- Datum: footprint's centre, z up from the servo's base.
- Closes a steering servo's gear train and bolts it to a car; 10,000 a year, dusty.
- Shell below: 41 x 21 mm, seam z 15.2. Its spigot, 38.5 x 18.5 with the corners cut out to 2.05 mm from the screws' centres, rises to z 17.4, with crush ribs to 38.68 x 18.68. Four 2 mm screws at (±17.8, ±7.8) reach z 22.
- Car posts: top face z 21.5; screws on 50 x 10, in bushes that need 4.4 mm holes.
- Output, x −11.3: bearing 10 x 2.5 mm from z 27.5, shaft 6 mm; 16 mm wheel, z 21.7–24.7.
- Grooved bronze bushes, 3 x 2 mm, lower faces z 27.4, at x −0.9 and 7.5; 100 N; shafts reach z 29.4.
- 14.1 mm wheel: x −0.9, z 25.1–27.1.
- Output's lug, radius 8, 2.6 wide, z 24.7–27.1: stop it 97° each way from −x, at 0.93 N m.
- Horn turns above z 31.5.
- Label: 13.9 x 15.7 mm, x 9.2.

Tabs, bearing seats and stops all carry load, so the shell is moulded in 30% glass-filled nylon. The mould parts at the tabs' underside, and the walls have 0.5° of draft both ways from there.

Walls are 1.2 mm. Beside the output wheel a round pocket thins the end wall to about 1 mm, which leaves over 0.2 mm to the teeth. The bearing presses into a 9.96 mm seat, with relief above its inner ring so that only the outer ring touches. The two bushes are moulded into 5 mm bosses, tied to the walls by 1 mm ribs.

The lug meets a 2.2 mm rib on each side. At a lever of 6.7 mm it pushes with 139 N on 2.6 x 2.0 mm, 27 MPa, so a strut behind each rib carries the push past the 14.1 mm wheel into the side wall.

The tabs are 2.5 mm thick with a rounded root. The screws form their thread in 1.7 mm holes. The label lies in a recess 0.35 mm deep, where fingers don't catch its edge.

The part in CadQuery (millimetres):

```python
"""Upper case."""

import math
import cadquery as cq

CASE_L, CASE_W, CASE_H, CASE_R = 41, 21, 31, 1
DRAFT = 0.5
UPPER_SEAM = 15.2
SHOULDER = 28.8
SEAM_BREAK, EDGE_R, SHOULDER_R, TAB_ROOT_R = 0.15, 0.3, 0.6, 0.4
CROWN_L, CROWN_W, CROWN_R, CROWN_SLOPE = 36.8, 20, 1.2, 13
TAB_SPAN, TAB_W, TAB_Z, TAB_T = 56, 18, 21.5, 2.5
TAB_HOLE, TAB_PITCH_X, TAB_PITCH_Y = 4.4, 50, 10  # for servo mounting bushes and 3 mm screws
NOTCH_R, NOTCH_DEEP = 3, 1.1
RECESS_X, RECESS_L, RECESS_W, RECESS_DEEP = 9.2, 14.2, 16, 0.35
COVER_SLOPE = 4
WALL, CEILING, LEDGE = 1.2, 29.7, 27.6  # upper case
FIT = 0.05  # a side, between the shells
RIB = 1
LEAD_IN = 0.3
SCREW_PITCH_X, SCREW_PITCH_Y = 35.6, 15.6
SCREW_PILOT = 1.7
SCREW_BOSS_R = 2
WHEEL_GAP = 0.3  # between tooth tips and the case
FLOAT = 0.15  # end play of what lies between two shells
MESH_2 = (0.3, 11, 45, 0.5, 0.04)
MESH_3 = (0.3, 10, 46, 0.5, 0.03)
MESH_4 = (0.4, 13, 39, 0.5, 0.03)
ADDENDUM = 0.95
PINION_BACKLASH = 0.01  # the wheel takes the rest


def wheel_of(mesh):
    return mesh[0], mesh[2], -mesh[3], mesh[4] - PINION_BACKLASH


def centres(mesh):
    return mesh[0] * (mesh[1] + mesh[2]) / 2


def tip_d(gear):
    module, teeth, shift, _ = gear
    return module * (teeth + 2 * (shift + ADDENDUM))


OUTPUT_X = -11.3
CENTRE_X = OUTPUT_X + centres(MESH_4)
SECOND_X = CENTRE_X + centres(MESH_2)
TRAVEL, OVERRUN = 90, 7  # each way: the controller's range, and on to the stops; the motor brakes from full speed in 6 degrees
BUSH_D, BUSH_L, BUSH_BORE, BUSH_LEAD_IN, BUSH_PROUD = 3, 2, 2.01, 0.15, 0.1  # the pin slips into its two bushes
BUSH_GROOVE, BUSH_GROOVE_D = 0.6, 2.7  # keys it into the moulding
PIN_BOSS_D = 5
PRESS = 0.02
BREAK = 0.1
FIRST_Z = 18.6
FIRST_FACE = 0.9
SECOND_FACE = 1.3
THIRD_FACE = 2
STEP = FLOAT + 0.25  # from one gear up to the next that passes over it: 0.25 is left when the lower has used all its end play
SHAFT_HOLE = 6.2
OUTPUT_FACE = 3
BEARING_D = 10
BEARING_W = 2.5
RING_T = 0.6
RELIEF = 0.2
LUG_W = 2.6
STOP_RIB, STRUT_L, STRUT_W, STRUT_ANGLE = 2.2, 12, 1.6, 35
SECOND_WHEEL_Z = FIRST_Z + FIRST_FACE + STEP
THIRD_Z = SECOND_WHEEL_Z + SECOND_FACE + STEP
OUTPUT_WHEEL_Z = THIRD_Z + BREAK
OUTPUT_WHEEL_TOP = OUTPUT_WHEEL_Z + OUTPUT_FACE
THIRD_WHEEL_Z = OUTPUT_WHEEL_TOP + STEP
LUG_TOP = THIRD_WHEEL_Z + THIRD_FACE
UPPER_BEARING_Z = LUG_TOP + STEP
BUSH_Z = UPPER_BEARING_Z - BUSH_PROUD
UPPER_SEAT = BEARING_D - 2 * PRESS
UPPER_BUSHES = [(x, 0) for x in (CENTRE_X, SECOND_X)]
SCREWS = [(i * SCREW_PITCH_X / 2, j * SCREW_PITCH_Y / 2) for i in (-1, 1) for j in (-1, 1)]


def level(z, x=0, y=0):
    return cq.Workplane("XY", origin=(x, y, z))


def rounded(length, width, r):
    return cq.Sketch().rect(length, width).vertices().fillet(r)


def room_outline(wall, boss_r):
    """The inside of a shell: its outline less the wall, with a boss round each corner screw."""
    x, y = CASE_L / 2 - wall, CASE_W / 2 - wall
    bx, by = SCREW_PITCH_X / 2 - boss_r, SCREW_PITCH_Y / 2 - boss_r
    points = [
        (x, by), (bx, by), (bx, y),
        (-bx, y), (-bx, by), (-x, by),
        (-x, -by), (-bx, -by), (-bx, -y),
        (bx, -y), (bx, -by), (x, -by),
        (x, by),
    ]
    boss_corners = cq.selectors.BoxSelector((-bx - 0.1, -by - 0.1, -1), (bx + 0.1, by + 0.1, 1))
    return cq.Sketch().polygon(points).vertices(boss_corners).fillet(boss_r)


def drafted_room(wall, boss_r, z0, z1, slope=DRAFT):
    """That outline from z0, narrowing toward z1."""
    lean = abs(z1 - z0) * math.tan(math.radians(slope))
    far = room_outline(wall + lean, boss_r + lean).moved(cq.Location(cq.Vector(0, 0, z1 - z0)))
    return level(z0).placeSketch(room_outline(wall, boss_r), far).loft(ruled=True)


def lead_in(x, y, z, d, way, size=LEAD_IN):
    """The cone that chamfers the mouth of a hole which runs from z in that way (1 up, -1 down)."""
    return cq.Solid.makeCone(d / 2 + size, d / 2, size, cq.Vector(x, y, z), cq.Vector(0, 0, way))


def cored_hole(x, y, z0, z1, d):
    """A moulded hole, d across at its mouth z0, with draft up to z1."""
    return cq.Solid.makeCone(
        d / 2, d / 2 - (z1 - z0) * math.tan(math.radians(DRAFT)), z1 - z0, cq.Vector(x, y, z0), cq.Vector(0, 0, 1)
    )


def stop_rib():
    """A rib from the side wall, which the outer 2.6 mm of the lug's flank meets, and a strut behind it that runs past the third wheel into that wall."""
    rib = (
        level(CEILING, OUTPUT_X)
        .transformed(rotate=(0, 0, 180 - TRAVEL - OVERRUN))
        .moveTo(CASE_W / 2, -(LUG_W + STOP_RIB) / 2)
        .rect(CASE_W, STOP_RIB)
        .extrude(THIRD_WHEEL_Z - CEILING, taper=DRAFT)
    )
    strut = (
        level(CEILING, CENTRE_X)
        .transformed(rotate=(0, 0, STRUT_ANGLE))
        .moveTo(0, tip_d(wheel_of(MESH_3)) / 2 + WHEEL_GAP + STRUT_W / 2)
        .rect(STRUT_L, STRUT_W)
        .extrude(THIRD_WHEEL_Z - CEILING, taper=DRAFT)
    )
    return (
        rib.union(strut)
        .intersect(drafted_room(WALL / 2, SCREW_BOSS_R, THIRD_WHEEL_Z, CEILING, COVER_SLOPE))
        .cut(cored_hole(OUTPUT_X, 0, THIRD_WHEEL_Z, CEILING, BEARING_D + 2 * (LEAD_IN + BREAK)))
    )


def bush_room():
    """What a pin bush on its core pin leaves free of plastic."""
    groove = level((BUSH_L - BUSH_GROOVE) / 2).circle(BUSH_D).circle(BUSH_GROOVE_D / 2).extrude(BUSH_GROOVE)
    return level(0).circle(BUSH_D / 2).extrude(BUSH_L).faces(">Z").edges().chamfer(BUSH_LEAD_IN).cut(groove)


# Walls, drafted both ways from the tabs' underside
outline = rounded(CASE_L, CASE_W, CASE_R)
case = (
    level(TAB_Z)
    .placeSketch(outline)
    .extrude(SHOULDER - TAB_Z, taper=DRAFT)
    .union(level(TAB_Z).placeSketch(outline).extrude(UPPER_SEAM - TAB_Z, taper=DRAFT))
)
case = case.faces(">Z").edges().fillet(SHOULDER_R)
case = case.faces("<Z").edges().chamfer(SEAM_BREAK)

# Crown with the label's recess
crown = rounded(CROWN_L, CROWN_W, CROWN_R)
case = (
    case.union(level(SHOULDER).placeSketch(crown).extrude(CASE_H - SHOULDER, taper=CROWN_SLOPE))
    .union(level(SHOULDER).placeSketch(crown).extrude(-SHOULDER_R))
    .faces(">Z")
    .edges()
    .fillet(EDGE_R)
    .cut(level(CASE_H).moveTo(RECESS_X, 0).rect(RECESS_L, RECESS_W).extrude(-RECESS_DEEP))
)

# Mounting tabs
case = case.union(level(TAB_Z).placeSketch(rounded(TAB_SPAN, TAB_W, CASE_R)).extrude(TAB_T, taper=DRAFT))
case = (
    case.edges("|Y")
    .filter(lambda e: abs(e.Center().z - TAB_Z - TAB_T) < FIT and abs(e.Center().x) < CASE_L / 2)
    .fillet(TAB_ROOT_R)
)
notch_x = TAB_SPAN / 2 + NOTCH_R - NOTCH_DEEP
case = case.cut(
    level(TAB_Z).rarray(TAB_PITCH_X, TAB_PITCH_Y, 2, 2).circle(TAB_HOLE / 2).extrude(TAB_T)
).cut(
    level(TAB_Z).pushPoints([(-notch_x, 0), (notch_x, 0)]).circle(NOTCH_R).extrude(TAB_T)
)

# Gear chamber
under_crown = (
    level(LEDGE)
    .rect(CROWN_L - 2 * WALL, CROWN_W - 2 * WALL)
    .extrude(CEILING - LEDGE, taper=CROWN_SLOPE)
    .intersect(drafted_room(WALL, SCREW_BOSS_R + RELIEF, LEDGE, CEILING))
)
case = (
    case.cut(drafted_room(WALL, SCREW_BOSS_R, UPPER_SEAM, LEDGE))
    .cut(cored_hole(OUTPUT_X, 0, UPPER_SEAM, LEDGE, tip_d(wheel_of(MESH_4)) + 2 * WHEEL_GAP))
    .cut(under_crown)
)

# Bosses for the bearing and the bushes, and their ribs
boss_h = CEILING - UPPER_BEARING_Z
bosses = (
    level(UPPER_BEARING_Z)
    .moveTo(OUTPUT_X, 0)
    .circle(BEARING_D / 2 + WALL)
    .extrude(boss_h)
    .pushPoints(UPPER_BUSHES)
    .circle(PIN_BOSS_D / 2)
    .extrude(boss_h)
    .pushPoints(UPPER_BUSHES)
    .rect(RIB, CASE_W - 2 * WALL)
    .extrude(boss_h)
    .moveTo(0, 0)
    .rect(CROWN_L - WALL, RIB)
    .extrude(boss_h)
)
case = case.union(bosses)

# Two stops
rib = stop_rib()
case = case.union(rib).union(rib.mirror("XZ"))

# Bearing seat, relieved over the inner ring
case = (
    case.cut(level(UPPER_BEARING_Z, OUTPUT_X).circle(UPPER_SEAT / 2).extrude(BEARING_W))
    .cut(level(UPPER_BEARING_Z, OUTPUT_X).circle(BEARING_D / 2 - RING_T).extrude(BEARING_W + RELIEF))
    .cut(level(UPPER_BEARING_Z, OUTPUT_X).circle(SHAFT_HOLE / 2).extrude(CASE_H - UPPER_BEARING_Z))
    .cut(lead_in(OUTPUT_X, 0, UPPER_BEARING_Z, UPPER_SEAT, 1))
)

# The bushes are moulded in, on core pins whose ends leave the floor that traps the centre pin
for x, y in UPPER_BUSHES:
    case = case.cut(bush_room().translate((x, y, BUSH_Z)))
    case = case.cut(level(BUSH_Z, x, y).circle(BUSH_BORE / 2).extrude(CEILING - BUSH_Z))

# Screw holes
for x, y in SCREWS:
    case = case.cut(cored_hole(x, y, UPPER_SEAM, LEDGE - WALL, SCREW_PILOT))
    case = case.cut(lead_in(x, y, UPPER_SEAM, SCREW_PILOT - BREAK, 1))

result = case
```
